- Guides the hood of a grill along a vertical steel rod, 15.875 in diameter. Each hood has four rollers, 6,000 a year.
- Turns on a 608 ball bearing: 8 bore, 22 outside, 7 wide, centred on the rod.
- Datum: the rod's axis. Roller, bearing and axle must stay within 41 mm to the front or back, where the column's sheet begins.
- Along the axle: the arm's face is 11.5 from the rod's axis on one side, and a wall is 18 on the other, with a screw head between.
- It also holds the hood sideways, though the two rods may be out of pitch by 1.5 mm.
- Load: 55 N from the hood's own weight, up to 370 N when somebody leans on one end of its handle.
- Slow strokes of 140 mm, warm and slightly greasy air.

A groove holds the hood sideways, but one that matched the rod would bind if the pitch were out. I give it a radius of 10 against the rod's 7.9, so each roller can sit about 0.75 mm off centre.

The groove's root is 28 across, which leaves 3 mm of steel over the 22 mm bearing. The roller's axis is then (15.875 + 28)/2 = 21.9 from the rod's. With an outside diameter of 33 it reaches 38.4, within the 41 allowed. The width is 14.

The bearing goes in from one side against a lip with a 19 mm opening. Its seat is 0.01 under size, and retaining compound secures it. Groove, seat and bore are turned in free-cutting steel, which suits 6,000 small parts a year, and the seat is finished in the same chucking as the groove so that the roller runs true. Zinc plating keeps off rust.

The model, in OpenSCAD:

```openscad
// Roller, drawn about its own axis, Z, from the middle of its width.
//
// The rod's axis crosses at right angles, 21.9 from this origin; +Z points away from the arm.

$fn = 96;

roller_d = 33;
roller_w = 14;
roller_root = 28;
roller_groove = 10;
roller_lip_d = 19;
roller_chamfer = 0.3;
bearing_d = 22;
bearing_w = 7;
bearing_grip = 0.01;
bearing_chamfer = 0.5;

module groove() {
    translate([roller_root / 2 + roller_groove, 0])
        circle(r = roller_groove);
}

// Half section: x is the radius, y the height along the axis.
module body() {
    r = roller_d / 2;
    top = roller_w / 2;
    lip_r = roller_lip_d / 2;
    seat_r = (bearing_d - bearing_grip) / 2;
    seat_z = -bearing_w / 2;

    polygon([
        [lip_r, -top],
        [r - roller_chamfer, -top],
        [r, -top + roller_chamfer],
        [r, top - roller_chamfer],
        [r - roller_chamfer, top],
        [seat_r + bearing_chamfer, top],
        [seat_r, top - bearing_chamfer],
        [seat_r, seat_z],
        [lip_r, seat_z]
    ]);
}

rotate_extrude()
    difference() {
        body();
        groove();
    }
```
